- Holds a side plate square to the deck of a small walking robot, inside the corner under the deck.
- Both sheets are 3 mm wood and meet at 90°. Each has one M3 hole, 8.5 mm from the corner, and the two holes lie in one plane.
- M3 × 10 countersunk screws come flush from outside. Their lock nuts, 5.5 mm across flats and 4 mm high, sit on this part and need a spanner.
- Worst load: a leg pushes up on the side plate with 26 N, 11.7 mm outside its inner face, and tries to open the corner. The deck's top edge, 3 mm above the corner, acts as the fulcrum.
- Four in each robot, 80,000 a year; dry rooms and fine weather.

At 80,000 a year a progressive die pays: it pierces, trims, bends and cuts off an angle from 0.91 mm galvanised strip, which needs no later coating. Tumbling takes off the burrs.

The arms are 12 mm long and 8 mm wide, with 3.2 mm holes 8.5 mm from the outer faces. The nuts then clear each other by about 1.4 mm, and the two screw ends just pass. With the holes at 8 mm the screws would collide.

The leg's moment, 26 N × 11.7 mm, pulls on the screw 11.5 mm below the fulcrum with about 26 N. Where the bend runs into the deck's arm, 8 mm from that screw's axis, that puts some 190 MPa in the 8 mm strip. The softest sheet may yield at that, so a sample must be pressed. The inside bend radius is 0.8 mm, and the free corners are rounded to 3 mm for fingers.

The part in CadQuery (millimetres):

```python
"""Bracket. Its origin lies in the corner of the outer faces; X runs inward under the deck, and Z down the side plate."""

import cadquery as cq

M3_HOLE = 3.2
STEEL_T, BEND_R = 0.91, 0.8
BRACKET_W, BRACKET_L, BRACKET_HOLE, BRACKET_R = 8, 12, 8.5, 3

angle = [
    (0, 0),
    (BRACKET_L, 0),
    (BRACKET_L, STEEL_T),
    (STEEL_T, STEEL_T),
    (STEEL_T, BRACKET_L),
    (0, BRACKET_L),
]
bracket = (
    cq.Workplane("XZ")
    .polyline(angle)
    .close()
    .extrude(BRACKET_W / 2, both=True)
    .edges(cq.selectors.NearestToPointSelector((0, 0, 0)))
    .fillet(BEND_R + STEEL_T)
    .edges(cq.selectors.NearestToPointSelector((STEEL_T, 0, STEEL_T)))
    .fillet(BEND_R)
    .edges("(|Z and >X) or (|X and >Z)")
    .fillet(BRACKET_R)
)

deck_hole = cq.Workplane("XY").moveTo(BRACKET_HOLE, 0).circle(M3_HOLE / 2).extrude(STEEL_T)
side_hole = cq.Workplane("YZ").moveTo(0, BRACKET_HOLE).circle(M3_HOLE / 2).extrude(STEEL_T)

result = bracket.cut(deck_hole).cut(side_hole)
```
